Six times a year we need a seat for the cover that carries the port aileron's servo, inside the lower wing skin. The skin is 1 mm thick, slightly curved and tapered, with a window of 106 x 54 mm; the cover is 104 x 52 x 1.2 mm with 6 mm corners, must lie flush, and is held by four 2.9 mm tapping screws, 9.5 mm long. Counted along the hinge from the plane of the servo's arm, the cover runs from -85 to +19 mm, its screws sit at -79 and +13 mm, 20 mm each side of its middle, and the servo, 40 mm wide, reaches to -70 mm and must pass through with its arm while resisting a peak torque of 7 N m.

One face must follow a curved, tapered skin and the other must be a flat seat. Sintered PA12 gives both without a tool.

The rim is 120 x 66 mm outside, so it laps the skin by 6 to 7 mm round the window for glue. Inside it, a recess of 105.4 x 53.4 mm drops the cover flush, with 0.7 mm of play all round.

Under the cover is a 9 mm deep land. With 1.2 mm of cover, a 9.5 mm screw bites for 8.3 mm. The pilot holes are 2.2 mm. At 7 N m, the two screws on one side share 7,000/40 = 175 N.

The opening is 79 x 42 mm, from -72 to +7 mm. It clears the servo by 1 mm at each side and lets the arm through, and still leaves almost 5 mm of nylon beside every screw hole.

CAD program (build123d, mm):

```python
"""Aileron servo frame port. Bonded inside the skin round a servo's window; its origin is that of the cover."""

import math
from collections import namedtuple
from functools import cache
from build123d import *

X, Y, Z = Vector(1, 0, 0), Vector(0, 1, 0), Vector(0, 0, 1)
PORT = 1
UPPER, LOWER = 1, -1
BOND = 0.12  # glue line, in toughened epoxy
NOSE_HEADING = 87
WING_TOP = ((0.025, 52), (0.12, 28), (0.36, 12), (1.02, None))
WING_BOTTOM = ((0.02, 40), (0.09, 12), (0.5, 0), (0, 0.41), (1, None))
TAIL_FOIL = ((0.016, 42), (0.11, 15), (0.55, 6), (1.45, None))
SKIN = 1
Panel = namedtuple("Panel", "length root tip datum top bottom mitres cap web ribs", defaults=[(0, 0), 0, 0, ()])
SPAR_AT = 0.35
DIHEDRAL = (2.3, 7, 14.5, 41.5)
CHORD = (450, 370, 250, 130)
MITRE = [DIHEDRAL[0], *((b - a) / 2 for a, b in zip(DIHEDRAL, DIHEDRAL[1:]))]
OUTER = Panel(1190, CHORD[1], CHORD[2], SPAR_AT, WING_TOP, WING_BOTTOM, (MITRE[2], MITRE[3]), 1.52, 0.61, (20, 720, 1165))
TAILPLANE = Panel(800, 290, 160, 1, TAIL_FOIL, TAIL_FOIL, ribs=(40, 420))
Flap = namedtuple("Flap", "panel at length chord radius hinges servo spar")
AILERON_SWEEP = math.degrees(math.atan((1 - SPAR_AT) * (OUTER.root - OUTER.tip) / OUTER.length))
AILERON_MID = 612
AILERON_TILT = 1.9
AILERON_CHORD = 75
AILERON_AT = Pos(0, (1 - SPAR_AT) * OUTER.root, 0) * Rot(Z=-AILERON_SWEEP) * Pos(AILERON_MID, 0, 0) * Rot(X=-AILERON_TILT) * Pos(0, -AILERON_CHORD, 0) * Rot(Y=180)
AILERON = Flap(OUTER, AILERON_AT, 1120, AILERON_CHORD, 11, (190, 500), 65, 1.52)
FITTING = 3.04
SIDE_PLAY = 0.3
SERVO = (40, 20, 60)
SERVO_NECK = 10
COVER, COVER_X, COVER_W, COVER_R, COVER_SCREWS = 1.21, (-85, 19), 52, 6, ((-79, -20), (-79, 20), (13, -20), (13, 20))
FRAME_RIM, FRAME_DEPTH = 8, 9


def sin(angle):
    return math.sin(math.radians(angle))


def cos(angle):
    return math.cos(math.radians(angle))


def carried(place, point):
    return (place * Pos(point)).position


def turned_by(place, way):
    return carried(place, way) - place.position


def foil_surface(panel, arcs, wall):
    """One side of a tapered aerofoil, set in by wall: a chain of tangent cones that share the panel's apex."""

    def ruling(p):
        return (X * (panel.length * panel.root) - p * (panel.root - panel.tip)).normalized()

    def line(p, inward):
        return [p + inward * wall + ruling(p) * reach for reach in (-200, panel.length + 200)]

    def flat(first, second):
        return Face(Wire.make_polygon([*first, *second[::-1]]))

    point, trailing = Y * (-panel.datum * panel.root), Y * ((1 - panel.datum) * panel.root)
    heading = Vector(0, cos(NOSE_HEADING), sin(NOSE_HEADING))
    inward = heading.cross(ruling(point)).normalized()
    faces = [flat(line(point - heading * 60, inward), line(point, inward))]
    for radius, end in arcs:
        start = line(point, inward)
        if not radius:
            point += ruling(point).cross(inward) * (end * panel.root)
            faces.append(flat(start, line(point, inward)))
            continue
        centre = point + inward * (radius * panel.root)
        axis = -ruling(centre)
        goal, miss = (trailing - centre, radius * panel.root) if end is None else (Vector(0, cos(end), sin(end)), 0)
        fixed = axis.dot(inward) * axis.dot(goal)
        even, odd = inward.dot(goal) - fixed, axis.cross(inward).dot(goal)
        angle = math.degrees(math.atan2(odd, even) + math.acos(-(fixed + miss) / math.hypot(even, odd)))
        faces.append(Face.revolve(Edge.make_line(*start), angle, Axis(centre, axis)))
        inward = inward.rotate(Axis((0, 0, 0), axis), angle)
        point = centre - inward * (radius * panel.root)
    faces.append(flat(line(point, inward), line(point + (trailing - point).normalized() * 700, inward)))
    return Shell(faces)


@cache
def foil_half(panel, side, wall, over=20, low=0):
    """The solid between the chord plane (or low beyond it) and one side of the panel; it runs on by over at the ends."""
    start = 0 if panel is TAILPLANE else -over
    block = Solid.make_box(panel.length + over - start, 1600, 100 + low, Plane((start, -900, -low)))
    half = min(block.split(foil_surface(panel, panel.top if side == UPPER else panel.bottom, wall), keep=Keep.ALL), key=lambda solid: solid.volume)
    if panel is TAILPLANE:
        half = half.fuse(half.mirror(Plane.YZ))
    return half if side == UPPER else half.mirror(Plane.XY)


def reach(panel, wall, start, way):
    """How far from start the panel ends that way."""
    half = foil_half(panel, UPPER if way.Z > 0 else LOWER, wall)
    return max((point - Vector(start)).dot(way) for point, _ in half.find_intersection_points(Axis(start, way)))


def handed(part, side):
    return part if side == PORT else mirror(part, Plane.YZ)


def horn_x(flap):
    return flap.hinges[0] + FITTING + SIDE_PLAY


@cache
def cover_at(flap):
    """A servo's cover, flush with the skin at its edges: x along the hinge from the arm's plane, z outward."""
    middle, up = horn_x(flap) + sum(COVER_X) / 2, turned_by(flap.at, Z)
    ahead, behind = (reach(flap.panel, 0, carried(flap.at, (middle, way * COVER_W / 2 - flap.servo, 0)), up) for way in (-1, 1))
    return flap.at * Pos(horn_x(flap), -flap.servo, (ahead + behind) / 2) * Rot(X=math.degrees(math.atan((behind - ahead) / COVER_W))) * Pos(Z=-COVER / 2)


flap = AILERON
side = PORT

length, middle, seat = COVER_X[1] - COVER_X[0], (sum(COVER_X) / 2, 0), Plane.XY.offset(-COVER / 2)
inside = foil_half(flap.panel, LOWER, SKIN + BOND, 30, 10).moved(cover_at(flap).inverse())
with BuildPart() as frame:
    with BuildSketch(seat.offset(-FRAME_DEPTH / 2)):
        with Locations(middle):
            RectangleRounded(length + 2 * FRAME_RIM, COVER_W + 2 * FRAME_RIM - 2, COVER_R + 4)
    extrude(amount=FRAME_DEPTH)
    add(inside, mode=Mode.INTERSECT)
    with BuildSketch(seat):
        with Locations(middle):
            RectangleRounded(length + 1.4, COVER_W + 1.4, COVER_R + 0.7)
    extrude(amount=FRAME_DEPTH, mode=Mode.SUBTRACT)
    with BuildSketch(seat):
        with Locations(middle):
            RectangleRounded(length, COVER_W, COVER_R)
    extrude(amount=-FRAME_DEPTH)
    with BuildSketch(seat):
        with Locations((-(SERVO_NECK + SERVO[2]) / 2 + 2.5, 0)):
            RectangleRounded(SERVO_NECK + SERVO[2] + 9, SERVO[0] + 2, 1)
        with Locations(*COVER_SCREWS):
            Circle(1.1)
    extrude(amount=-2 * FRAME_DEPTH, mode=Mode.SUBTRACT)

result = handed(frame.part, side)
```
